In a steriliser's door, two bars form the beam, and the locking crank turns between them. Its bearing needs a support that spans the bars. Datum: the crank's axis and the bars' front edges; x runs towards the bolt's tip.

- Bars: each 10 mm thick, from 32 to 42 mm above and below the axis, with M5 threads at x 6 and 19 in the middle of their front edges.
- Bearing: a flanged bush, 14 mm outside and 7 mm long with its 1 mm flange, which lies on the rear. A wave washer runs on the front face.
- Load: 4 N m at the knob puts 320 N on the crank pin, 11.5 mm behind the bush's middle.
- The support must come off for service.
- Room: the door cover's inside lies 7 mm ahead of the bars. The bolt's guide stands out between the bars from x 30.
- 2,000 a year.

With 7 mm between bars and cover there is room for a flat plate and nothing more. I make it 6 mm thick, which also matches the bush: 7 mm less its flange. The four M5 screws are countersunk, because heads on the surface would push into the cover.

The crank pin's load tips the bush with 320 × 11.5 = 3,700 N mm. The weakest section is across the 14 mm bore, where 40 mm of width remains: 3,700 / (40 × 6² / 6) = 15 MPa. S355 is ample, and nothing calls for a thicker or harder plate.

The plate is 54 mm wide and so ends 3 mm short of the bolt's guide. It is 96 mm high and overlaps both bars. The profile is laser-cut, with the bore left 2 mm small, then drilled out and reamed to hold the bush tight and square. Zinc plating follows, with the bore plugged: 8 µm of zinc on its wall would take 16 of the 18 µm that H7 allows.

The model, in build123d:

```python
"""Crank bridge."""

from build123d import *

BAR_T = 10
BAR_Z = 32
BRIDGE_W, BRIDGE_T = 54, 6
BRIDGE_SCREWS = [(x, z) for x in (6, 19) for z in (-BAR_Z - BAR_T / 2, BAR_Z + BAR_T / 2)]  # over the M5 threads in the bars
CUT = Mode.SUBTRACT


def countersunk(d, t, places):
    """Holes for ISO 10642 screws, from the top of a plate."""
    with Locations(*[(*p, t) for p in places]):
        CounterSinkHole(d * 0.55, d * 1.12, t, 90)


with BuildPart() as bridge:
    with BuildSketch():
        RectangleRounded(BRIDGE_W, 2 * (BAR_Z + BAR_T + 6), 5)
        Circle(7, mode=CUT)  # H7 for the bush
    extrude(amount=BRIDGE_T)
    countersunk(5, BRIDGE_T, BRIDGE_SCREWS)

result = bridge.part
```
